This piece joins a balancer's pull rod to a pin on a swinging robot arm. The datum is the bearing's centre.

- Bearing: spherical roller, 50x90x23 mm, on the pin.
- Rod: 44.45 mm shaft whose end lies 100 mm from the datum, with an M24 thread for a stud.
- The arm's face is 32 mm to the inner side. A lip seal 60x80x8 closes that side, on a sleeve round the pin.
- The outer side gets a cap with a 90 mm spigot and four M6 screws on a 107 mm circle.
- Pull: 16 to 36 kN, always in tension, with slow swinging at every arm movement.
- Grease inside; water and grit outside.
- Make 1,500 a year.

The pull never reverses, so the ring round the bearing and the thread in the neck decide the sizes. Ductile iron, sand-cast, gives both in one piece and takes the bearing seat directly.

The ring is 128 mm outside and 40 mm wide, which leaves 12 mm to the arm's face. Beside the 90 mm seat about 1,570 mm² of iron remain on the two sides together, so 36 kN gives 23 MPa of direct tension. Bending of the ring comes on top, and there is ample room for it.

The bearing enters from the outer side and stops at a shoulder 5 mm wide. The shoulder's 80 mm bore is the seal's seat. Four M6 threads take the cap.

The neck is 62 mm thick and ends at 100 mm with a faced end for the rod. Its M24 thread is 34 mm deep, so a stud can engage by 30 mm, or 1.25 diameters.

The part in build123d (millimetres):

```python
"""Rod eye."""

import math
from functools import cache
from typing import NamedTuple
from build123d import *

SHOULDER_X, SHOULDER_Z = 320, 780
LOWER_ARM, ELBOW_RISE, FOREARM, FLANGE_X = 1075, 200, 1142.5, 200
POSE = {1: 0, 2: 22, 3: 7, 4: 32, 5: 92, 6: 0}
STOCK, DRAFT, LEAD = 3, 1.5, 1  # machining stock on castings, their draft in degrees, lead-in chamfer of seats
TIGHT = 0.025
PITCH = {3: 0.5, 4: 0.7, 5: 0.8, 6: 1, 8: 1.25, 10: 1.5, 12: 1.75, 16: 2, 20: 2.5, 24: 3}
LUG_LONG = 20
LUG_BARREL = 6
EARTH_LEAD = 4


class Motor(NamedTuple):
    """A servo motor along z: flange face at 0, shaft toward -z."""
    size: str
    across: float  # over the flats of the octagon
    corner: float  # cut off each corner
    pcd: float
    bolt: int
    spigot: float
    flange: float
    stator: float
    rotor: float
    stack: tuple  # from, to
    winding: float  # overhang of the potted end turns, which keep 5 mm of air to all metal
    housing_end: float
    shield_end: float
    cover_end: float
    tie: tuple  # thread, radius, length
    front_bearing: tuple  # bore, outside, width
    rear_bearing: tuple
    seal: tuple
    nose_bore: tuple  # diameter, depth
    cross_pin: tuple  # diameter, length
    brake: tuple  # diameter, length
    plug_angle: float = 24


LARGE = Motor("Large", 220, 50, 265, 12, 100, 20, 190, 122, (50, 147), 21, 194, 262, 320, (8, 108, 200), (40, 80, 18), (30, 62, 16), (40, 62, 7), (24, 32), (6, 36), (140, 36), 18)
MEDIUM = Motor("Medium", 170, 40, 205, 10, 80, 18, 146, 90, (45, 141), 18, 175, 246, 304, (8, 84, 180), (25, 52, 15), (20, 47, 14), (25, 40, 7), (16, 24), (5, 24), (104, 30))
SMALL = Motor("Small", 130, 31, 156, 8, 80, 16, 114, 76, (38, 107), 13, 132, 175, 0, (6, 64, 140), (25, 52, 15), (20, 47, 14), (25, 40, 7), (16, 24), (5, 24), (92, 26))
WAVE_WASHER = 2  # as fitted behind the rear bearing
RESOLVER = (10, 37, 16)  # size 15: bore, outside, width
PLUG = (22, 26, 28)
CENTRE_GEAR, INPUT_GEAR_1 = 300, 60
STAGES = [(4, 53, 14, 0.3), (2.5, 71, 14, 0.3), (1.5, 87, 14, 0.3)]  # module, wheel, pinion, the pinion's shift
FLOOR = 28
TRAIN_ANGLES = {4: (34, -10, -25), 5: (169, 225, 139)}
DECK_TOP = 445
MOTOR_1_Z = DECK_TOP + 9
MOTOR_1_ANGLE = 145
MOTOR_2_Y = 250
TRUNNION, BALANCER_Y, CRANK = (-350, 650), -215, 190
EYE_NECK = 100
EYE_WIDE = 40
EYE_BEARING = (50, 90, 23)
EYE_SEAL = (60, 80, 8)
EYE_CAP_SCREWS = (107, 4)
MOTOR_3_Y = -52
CASE_FLOOR = -180
GEAR_FLOOR = -133
MOTOR_6_X = 69
TOP, BOTTOM = Plane.XY, Plane((0, 0, 0), (1, 0, 0), (0, 0, -1))
LEFT = Plane((0, 0, 0), (1, 0, 0), (0, 1, 0))
FRONT, REAR = Plane((0, 0, 0), (0, 1, 0), (1, 0, 0)), Plane((0, 0, 0), (0, 1, 0), (-1, 0, 0))


def on(side, level, u=0, v=0):
    """A place on a side of a piece, with its z pointing out of that side."""
    return Location(side) * Pos(u, v * round(sum(side.y_dir)), level * round(sum(side.z_dir)))


def polar(radius, angle, about=(0, 0)):
    return about[0] + radius * math.cos(math.radians(angle)), about[1] + radius * math.sin(math.radians(angle))


def ring(place, pcd, count, start=None):
    """Places on a circle; the first lies half a step off the x axis unless start is given."""
    return [place * Pos(*polar(pcd / 2, (180 / count if start is None else start) + 360 * k / count)) for k in range(count)]


def belt(corners, grow=0):
    """The taut line round circles (u, v, r), anticlockwise: for each its centre, radius, and the angles where the line meets and leaves it."""
    mid = [sum(c[k] for c in corners) / len(corners) for k in (0, 1)]
    corners = sorted(corners, key=lambda c: math.atan2(c[1] - mid[1], c[0] - mid[0]))
    leave = [math.degrees(math.atan2(b[1] - a[1], b[0] - a[0]) - math.acos((a[2] - b[2]) / math.dist(a[:2], b[:2])))
             for a, b in zip(corners, corners[1:] + corners[:1])]
    return [(c[:2], c[2] + grow, leave[k - 1], leave[k - 1] + (leave[k] - leave[k - 1]) % 360) for k, c in enumerate(corners)]


def seen_from(side, corners):
    return [(u, v * round(sum(side.y_dir)), r) for u, v, r in corners]


def outline(side, level, corners, grow=0):
    """The face inside the taut line round the corners."""
    if len(corners) == 1:
        return on(side, level, *corners[0][:2]) * Face(Wire.make_circle(corners[0][2] + grow))
    arcs, edges = belt(seen_from(side, corners), grow), []
    for (centre, r, a, b), (centre2, r2, a2, _) in zip(arcs, arcs[1:] + arcs[:1]):
        edges += [Edge.make_three_point_arc(*(polar(r, t, centre) for t in (a, (a + b) / 2, b))), Edge.make_line(polar(r, b, centre), polar(r2, a2, centre2))]
    return on(side, level) * Face(Wire(edges))


def slab(side, level, corners, high, edge=0, grow=0, draft=DRAFT):
    """An outline raised from a level toward its side, drafted, with its far edge rounded."""
    with BuildPart() as part:
        extrude(outline(side, level, corners, grow), high, dir=side.z_dir, taper=draft)
        if edge:
            fillet(part.faces().sort_by(Axis((0, 0, 0), side.z_dir))[-1].edges(), edge)
    return part.part.solid()


def spun(profile, place=Pos()):
    """A solid of revolution about z through (diameter, z) points."""
    with BuildPart() as part:
        with BuildSketch(Plane.XZ):
            with BuildLine():
                Polyline([(d / 2, z) for d, z in profile], close=True)
            make_face()
        revolve(axis=Axis.Z)
    return place * part.part.solid()


def remove(*solids):
    add(list(solids), mode=Mode.SUBTRACT)


class Round(NamedTuple):
    """A ring from inner to outer diameter, cleared from top down to bottom. fit: its "bore" or its "spigot" is finished and chamfered at z = 0; of a "mouth" only the chamfer is cut."""
    name: str
    place: Location
    outer: float
    inner: float
    top: float
    bottom: float
    fit: str = ""
    lead: float = LEAD

    def solids(self):
        outer, inner = [(self.outer, self.bottom), (self.outer, self.top)], [(self.inner, self.top), (self.inner, self.bottom)]
        if self.fit in ("bore", "mouth"):
            outer[self.fit == "bore":] = [(self.outer, -self.lead), (self.outer + 2 * (self.lead + self.top), self.top)]
        if self.fit == "spigot":
            inner[:1] = [(self.inner, self.top), (self.inner - 2 * self.lead - 0.2, 0.1), (self.inner, -self.lead)]
        return [spun(outer + inner, self.place)]


def facing(name, place, d, inner=0, over=STOCK + 1):
    return Round(name, place, d, inner, over, 0)


def seat(name, place, d, depth, cored=None, lead=LEAD, over=0.1):
    """A fitting bore; cored: the diameter that is open already, if not the usual stock under it."""
    return Round(name, place, d, d - 2 * STOCK - 4 if cored is None else cored, over, -depth, "bore", lead)


def bearing_seat(name, place, size, depth, cored):
    """To N7; over 100 it is milled, not bored, and takes twice the interference."""
    return seat(name, place, size[1] - TIGHT * (2 if size[1] > 100 else 1), depth, cored)


class Holes(NamedTuple):
    """Holes of diameter d, depth deep to the drill's shoulder, entered from over. thread: (diameter, pitch, depth); sink: a flat-bottomed (diameter, depth)."""
    name: str
    places: list
    d: float
    depth: float
    thread: tuple = None
    sink: tuple = None
    reamed: bool = False
    over: float = 0

    @property
    def cone(self):
        """Drills over 25 are flat."""
        return 0.3 * self.d * (self.d <= 25)

    def solids(self):
        steps = [s for s in (self.sink, self.thread and self.thread[::2], (self.d, self.depth)) if s]
        tops = [self.over + 0.2] + [-depth for _, depth in steps]
        wall = [point for (d, depth), top in zip(steps, tops) for point in ((d, top), (d, -depth))]
        hole = spun([(0, tops[0]), *wall, (0, -self.depth - self.cone)])
        return [place * hole for place in self.places]


def tapped(name, places, d, depth, pitch=None, **more):
    pitch = pitch or PITCH[d]
    return Holes(name, places, round(d - pitch + 0.01, 1) if d - pitch < 13 else d - pitch, depth + 3 * pitch, (d, pitch, depth), **more)


def train(axis):
    """Centres of the output wheel, the two intermediate shafts and the motor."""
    centres = [(0, ELBOW_RISE) if axis == 4 else (0, 0)]
    for (module, wheel, pinion, _), angle in zip(STAGES, TRAIN_ANGLES[axis]):
        centres.append(polar(module * (wheel + pinion) / 2, angle, centres[-1]))
    return centres


SHOULDER = (SHOULDER_X, SHOULDER_Z)
MOTOR_AT = {1: Rot(0, 0, MOTOR_1_ANGLE) * Pos((CENTRE_GEAR + INPUT_GEAR_1) / 2 + 1, 0, MOTOR_1_Z) * Rot(0, 0, 180),
            2: on(LEFT, MOTOR_2_Y, *SHOULDER) * Rot(0, 0, 180),
            3: on(LEFT, MOTOR_3_Y),
            4: on(FRONT, CASE_FLOOR + FLOOR, *train(4)[3]) * Rot(0, 0, -90),
            5: on(LEFT, GEAR_FLOOR + FLOOR, *train(5)[3]),
            6: on(REAR, MOTOR_6_X) * Rot(0, 0, 180)}
MOTOR = {1: LARGE, 2: LARGE, 3: LARGE, 4: MEDIUM, 5: SMALL, 6: SMALL}
REACH = math.dist(TRUNNION, SHOULDER)
EYE_AT = tuple((t - s) * CRANK / REACH for t, s in zip(TRUNNION, SHOULDER))


def plug_at(m, way):
    return polar(m.brake[0] / 2 - 1, way * m.plug_angle)


def bearing_span(m):
    """Where a motor's front and rear bearings begin, and the floor that its brake is screwed to."""
    rear = m.shield_end - 7 - WAVE_WASHER - m.rear_bearing[2]
    return 5, rear, rear - 1


def lead_holes(m):
    """For the winding's and the brake's lead, under the power plug."""
    return polar(min(m.brake[0] / 2 + 5, m.stator / 2 - 8), m.plug_angle), polar(m.brake[0] / 2 - 7, m.plug_angle + 6)


def motor_earth(m):
    """On the rear shield, its lug toward the power plug."""
    return on(TOP, m.shield_end, -28, round(plug_at(m, 1)[1]) + 6)


@cache
def rod_eye_casting():
    """Bore along z, neck toward -x."""
    with BuildPart() as part:
        add([slab(side, 0, [(0, 0, 64)], EYE_WIDE / 2 + STOCK, 3, draft=2) for side in (TOP, BOTTOM)])
        add(spun([(0, 48), (38, 48), (62, 74), (62, EYE_NECK + STOCK), (0, EYE_NECK + STOCK)], on(REAR, 0)))
        remove(spun([(0, -30), (74, -30), (76, -EYE_BEARING[2] / 2 + STOCK), (84, -EYE_BEARING[2] / 2 + STOCK), (86, 30), (0, 30)]))
    return part.part


ROD_EYE_WORK = [facing("outer face", on(TOP, EYE_WIDE / 2), 130, 76, 9), bearing_seat("bearing seat", on(TOP, EYE_WIDE / 2), EYE_BEARING, (EYE_WIDE + EYE_BEARING[2]) / 2, 72),
                facing("inner face", on(BOTTOM, -EYE_WIDE / 2), 130, 70, 9), seat("seal seat", on(BOTTOM, -EYE_WIDE / 2), EYE_SEAL[1], EYE_SEAL[2] + 4, 70),
                tapped("cap threads", ring(on(TOP, EYE_WIDE / 2), *EYE_CAP_SCREWS), 6, 12), facing("neck", on(REAR, -EYE_NECK), 68), tapped("stud thread", [on(REAR, -EYE_NECK)], 24, 34)]
BASE = Rot(0, 0, -90)
FRAME = BASE * Rot(0, 0, POSE[1])
ARM = FRAME * Pos(SHOULDER_X, 0, SHOULDER_Z) * Rot(0, POSE[2], 0)
HOUSING = ARM * Pos(0, 0, LOWER_ARM) * Rot(0, POSE[3], 0)
WRIST = HOUSING * Pos(FOREARM, 0, ELBOW_RISE) * Rot(POSE[4], 0, 0)
TILT = WRIST * Rot(0, POSE[5], 0)
TOOL = TILT * on(FRONT, FLANGE_X) * Rot(0, 0, POSE[6])
EYE = (FRAME.inverse() * ARM * Pos(EYE_AT[0], 0, EYE_AT[1])).position
BALANCER = FRAME * Pos(TRUNNION[0], BALANCER_Y, TRUNNION[1]) * Rot(0, -math.degrees(math.atan2(EYE.Z - TRUNNION[1], EYE.X - TRUNNION[0])), 0)
LINK = {"base": BASE, "frame": FRAME, "lower arm": ARM, "arm housing": HOUSING, "forearm": WRIST, "tilt housing": TILT, "flange": TOOL, "balancer": BALANCER}
CABLES = []
EARTH_COLOUR = "green rubber"


def via(link, *points, frame=None):
    """Corners that a link holds, in its coordinates or those of frame."""
    return [(link, ((frame or LINK[link]) * Pos(*p)).position) for p in points]


def rounded(corners):
    """Stations (link, point, direction) along straight runs, with the widest arcs that fit at the corners."""
    legs = [b - a for (_, a), (_, b) in zip(corners, corners[1:])]
    ways = [leg.normalized() for leg in legs]
    halves = [0, *(math.tan(math.radians(a.get_angle(b)) / 2) for a, b in zip(ways, ways[1:])), 0]
    room = [min(leg.length / max(a + b, 1e-6), 300) for leg, a, b in zip(legs, halves, halves[1:])]
    stations = [(*corners[0], ways[0])]
    for (link, corner), a, b, half, radius in zip(corners[1:], ways, ways[1:], halves[1:], map(min, room, room[1:])):
        middle = [(link, corner + (b - a).normalized() * radius * (math.hypot(1, half) - 1), (a + b).normalized())] if half > 0.3 else []
        stations += [(link, corner - a * radius * half, a), *middle, (link, corner + b * radius * half, b)]
    return [*stations, (*corners[-1], ways[-1])]


def lay(d, finish, stations):
    stations = [s for s, before in zip(stations, [None, *stations]) if not before or (s[1] - before[1]).length > 0.5]
    CABLES.append({"d": d, "finish": finish, "through": [[link, [round(v, 2) for v in p], [round(v, 4) for v in heading]] for link, p, heading in stations]})


def cable(d, finish, *corners):
    lay(d, finish, rounded([corner for group in corners for corner in group]))


MOTOR_LINK = {1: "frame", 2: "frame", 3: "arm housing", 4: "arm housing", 5: "forearm", 6: "tilt housing"}


def in_motor(axis, *points):
    return via(MOTOR_LINK[axis], *points, frame=LINK[MOTOR_LINK[axis]] * MOTOR_AT[axis])


def to_lug(link, place, straight):
    """From straight before an earth lug into its barrel."""
    return via(link, *[(x, 0, LUG_BARREL / 2) for x in (LUG_LONG + straight, LUG_LONG)], frame=place)


for axis, m in MOTOR.items():
    for hole, d, end, finish in zip(lead_holes(m), (5, 3), (m.stack[1] + m.winding, bearing_span(m)[2]), ("black rubber", "red rubber")):
        cable(d, finish, in_motor(axis, (*hole, m.shield_end), (*hole, end)))
    u, v = plug_at(m, -1)
    cable(3, "white rubber", in_motor(axis, (u - PLUG[0] / 2, v + 8, m.shield_end + 6), (*polar(RESOLVER[1] / 2, -m.plug_angle), m.shield_end + 6)))
    cable(EARTH_LEAD, EARTH_COLOUR, to_lug(MOTOR_LINK[axis], LINK[MOTOR_LINK[axis]] * MOTOR_AT[axis] * motor_earth(m), u - PLUG[0] / 2 - motor_earth(m).position.X - LUG_LONG))
casting = rod_eye_casting()
work = ROD_EYE_WORK

with BuildPart() as part:
    add(casting)
    for feature in work:
        remove(*feature.solids())

result = part.part
```
